Closing the top of a camera head's round column, this part must keep an explosion in at 10 bar and dripping water out, yet come off for service. The column is 142 mm outside and 126 mm inside for its top 18 mm, with four M4 threads, 10 mm deep, on a 134 mm circle; the joint needs at least 12.5 mm of unbroken close gap. A motor and its leads fill the column: they keep within 58 mm of the axis up to 10 mm below its top, and from there within 55 mm, up to 2 mm above its top. 40 a year.

The column's rim is only 8 mm wide, too narrow for a flat flame path, so the path runs down a spigot. It is 17 mm long and 0.1 mm under the bore; behind the O-ring groove 12.9 mm stays unbroken.

Turned from 304, the lid resists mine water and is polished. Its inside is hollowed to 122 mm for the motor, and to 118 mm higher up, which leaves 2.8 mm of wall behind the groove. The crown is 7 mm thick: even simply supported it sees 1.24 x (59/7)² = 88 MPa.

Pressure lifts the lid with 12.5 kN, or 3.1 kN a screw. The M4 heads sit in 12 mm counterbores that break out through the 144 mm rim, so water drains from them, and the top slopes down to the edge. Between counterbore and hollow only 2 mm of metal is left, which the pressure test must prove.

The part in CadQuery (millimetres):

```python
"""Column lid."""

import cadquery as cq

CLEAR = {3: 3.4, 4: 4.5, 5: 5.5, 6: 6.6, 8: 9, 10: 11, 12: 13.5}
FLAME_SPIGOT = 17
FLAME_SEAL = 2.5
COLUMN_D = 142
LID_BORE = 126
LID_SCREWS = 134
LID_CROWN = 11
LID_SEAT = (12, 4)


def flame_spigot(bore_d, shoulder, way):
    """Corners of a plain spigot, from its shoulder to its end: a groove for the O-ring, then the flame path."""
    d, root, near, far = bore_d - 0.1, bore_d - 2.4, FLAME_SEAL - 1, FLAME_SEAL + 1
    corners = [(d, 0), (d, near), (root, near), (root, far), (d, far), (d, FLAME_SPIGOT - 0.6), (d - 1.2, FLAME_SPIGOT)]
    return [(size / 2, shoulder + way * z) for size, z in corners]


def make_column_lid():
    rim = COLUMN_D / 2 + 1
    section = [
        (0, LID_CROWN),
        (COLUMN_D / 2 - 18, LID_CROWN),
        (rim, LID_SEAT[1] + 2),
        (rim, 0.5),
        (rim - 0.5, 0),
        *flame_spigot(LID_BORE, 0, -1),
        (LID_BORE / 2 - 2, -FLAME_SPIGOT),
        (LID_BORE / 2 - 2, -8),
        (LID_BORE / 2 - 4, -6),
        (LID_BORE / 2 - 4, 4),
        (0, 4),
    ]
    return (
        cq.Workplane("XZ")
        .polyline(section)
        .close()
        .revolve(360, (0, 0), (0, 1))
        .copyWorkplane(cq.Workplane("XY", origin=(0, 0, LID_CROWN)))
        .polarArray(LID_SCREWS / 2, 45, 360, 4)
        .cboreHole(CLEAR[4], LID_SEAT[0], LID_CROWN - LID_SEAT[1])
    )


result = make_column_lid()
```
